- Rotating shaft of a drone motor; ties the propeller hub to two bearings. Heights z from the arm's face.
- Propeller: seats at z 54, centred by a 12 mm spigot 4 mm long. The shaft must stay below that face.
- Hub: 16 mm bore, z 40.5 to 50.8. Above it is a pocket 22.2 mm across, with four arms 7.2 wide and 30.2 over, and M3 threads on a 23 mm circle.
- Bearings: 15 mm bore, at z 9.5 to 18.5 and z 31.5 to 40.5. Between their inner rings stands a steel spacer of 15.1 mm bore, which carries the clamping force past the balls.
- A central M12 x 1 screw enters from below, with its head against the rear bearing at z 9.5 and its tip at z 24.5. It clamps bearings and hub with 7.5 kN.
- Thrust 280 N upward, up to 19 mm off axis, at 3,000 rpm.
- Wet and dusty; 1,500 needed yearly.

The bearings need a hard, true surface that resists rust, so the shaft is stainless 420, turned, hardened and ground. Journals are 14.995 mm and the neck in the hub 15.98 mm.

A 3 mm flange with four lugs pulls on the hub. Its top lies at z 53.8, and the screw sinks are set 0.4 mm deeper, so the propeller rests on the hub alone.

The lower end stops at z 10, inside the rear bearing, so that the screw's head clamps the bearing and not the shaft. The thread runs 20 mm deep, which leaves room for the tap's lead beyond the screw's tip. The wall there is 1.5 mm, and 7.5 kN makes 118 MPa.

Off-centre thrust bends the shaft by 5.3 N m. At the front bearing, bored to 11 mm, that adds only 23 MPa. The 12 mm pilot for the propeller is cut at the top.

The model, in build123d:

```python
"""Shaft."""

from build123d import *

BEARING_BORE = 15
BEARING_W = 9
REAR_BEARING_Z, BEARING_SPAN = 9.5, 22
FRONT_BEARING_Z = REAR_BEARING_Z + BEARING_SPAN
TUBE_TOP = FRONT_BEARING_Z + BEARING_W
RELIEF_W, RELIEF_DEPTH = 1.1, 0.3
HUB_Z = 54
FLANGE_D = 22
LUGS = 4
LUG_D = 30
LUG_W = 7
LUG_CORNER = 1.2
LUG_ROOT = 1.4
FLANGE_TOP, FLANGE_PCD = HUB_Z - 0.2, 23
FLANGE_Z = FLANGE_TOP - 3
MOUTH_D, MOUTH_DEPTH, PILOT_BORE, PILOT_DEPTH, SHAFT_BORE = 14.5, 0.8, 12, 4.5, 11
HUB_BORE, NECK_Z = 16, TUBE_TOP + 0.5  # H7
NECK_D, JOURNAL_D = HUB_BORE - 0.02, BEARING_BORE - 0.005  # h5 for the 6002 inner rings
SHAFT_Z = REAR_BEARING_Z + 0.5  # ends inside the rear bearing, so that the retainer clamps
RETAINER_THREAD, RETAINER_PITCH, RETAINER_L = 12, 1, 15  # M12 x 1, one diameter engaged
SHAFT_THREAD_L = RETAINER_L + 5 * RETAINER_PITCH  # the tap's lead of up to four pitches ends beyond the retainer
EDGE, LEAD_IN, FINE_EDGE = 0.3, 0.5, 0.2
M3 = dict(d=3, pitch=0.5, length=8, head=5.5, rim=0.4, clear=3.4, sink=5.7)  # ISO 14581
FROM_AXIS = (Align.MIN, Align.CENTER)


def corners(sketch, *places):
    """The corners of a sketch that lie nearest to these places."""
    return [sketch.vertices().sort_by_distance(place)[0] for place in places]


def lug_outline(play=0):
    """The shaft's flange with its four lugs; with play, its pocket in the hub."""
    with BuildSketch(mode=Mode.PRIVATE) as outline:
        with PolarLocations(0, LUGS):
            Rectangle(LUG_D, LUG_W + 2 * play, align=FROM_AXIS)
        Circle(LUG_D / 2 + play, mode=Mode.INTERSECT)
        Circle(FLANGE_D / 2 + play)
        turns = [v for v in outline.vertices() if abs(v.Y) > 1]
        middle = (FLANGE_D + LUG_D) / 4
        tips = [tuple(v) for v in turns if Vector(v).length > middle]
        roots = [tuple(v) for v in turns if Vector(v).length < middle]
        fillet(corners(outline, *tips), LUG_CORNER + play)
        fillet(corners(outline, *roots), LUG_ROOT - play)
    return outline.sketch


journal, neck, bore, thread = JOURNAL_D / 2, NECK_D / 2, SHAFT_BORE / 2, RETAINER_THREAD / 2
mouth_z, pilot_z, thread_z = FLANGE_TOP - MOUTH_DEPTH, FLANGE_TOP - PILOT_DEPTH, SHAFT_Z + SHAFT_THREAD_L
with BuildPart() as shaft:
    with BuildSketch(Plane.XY.offset(FLANGE_Z)):
        add(lug_outline())
    extrude(amount=FLANGE_TOP - FLANGE_Z)
    chamfer(shaft.edges().group_by(Axis.Z)[-1], FINE_EDGE)

    # Neck for the hub, with a grinding relief under the flange, and the journal
    with BuildSketch(Plane.XZ) as outside:
        Polygon((0, SHAFT_Z), (journal, SHAFT_Z), (journal, NECK_Z), (neck, NECK_Z + 2 * LEAD_IN),
                (neck, FLANGE_Z - RELIEF_W), (neck - RELIEF_DEPTH, FLANGE_Z - RELIEF_W),
                (neck - RELIEF_DEPTH, FLANGE_Z), (0, FLANGE_Z), align=None)
        chamfer(corners(outside, (journal, SHAFT_Z)), LEAD_IN)
    revolve(axis=Axis.Z)

    # Bore: mouth, pilot for the propeller's hub, and the retainer's thread
    with BuildSketch(Plane.XZ):
        Polygon((0, SHAFT_Z), (thread + FINE_EDGE, SHAFT_Z), (thread, SHAFT_Z + FINE_EDGE), (thread, thread_z),
                (bore, thread_z), (bore, pilot_z - LEAD_IN), (PILOT_BORE / 2, pilot_z),
                (PILOT_BORE / 2, mouth_z - EDGE), (PILOT_BORE / 2 + EDGE, mouth_z), (MOUTH_D / 2, mouth_z),
                (MOUTH_D / 2, FLANGE_TOP - EDGE), (MOUTH_D / 2 + EDGE, FLANGE_TOP), (0, FLANGE_TOP), align=None)
    revolve(axis=Axis.Z, mode=Mode.SUBTRACT)

    # Countersinks, recessed by the rim of the heads, so that these stay under the propeller face
    with Locations((0, 0, FLANGE_TOP - M3["rim"])):
        with PolarLocations(FLANGE_PCD / 2, LUGS):
            CounterSinkHole(M3["clear"] / 2, M3["sink"] / 2, FLANGE_TOP - FLANGE_Z, 90)

result = shaft.part
```
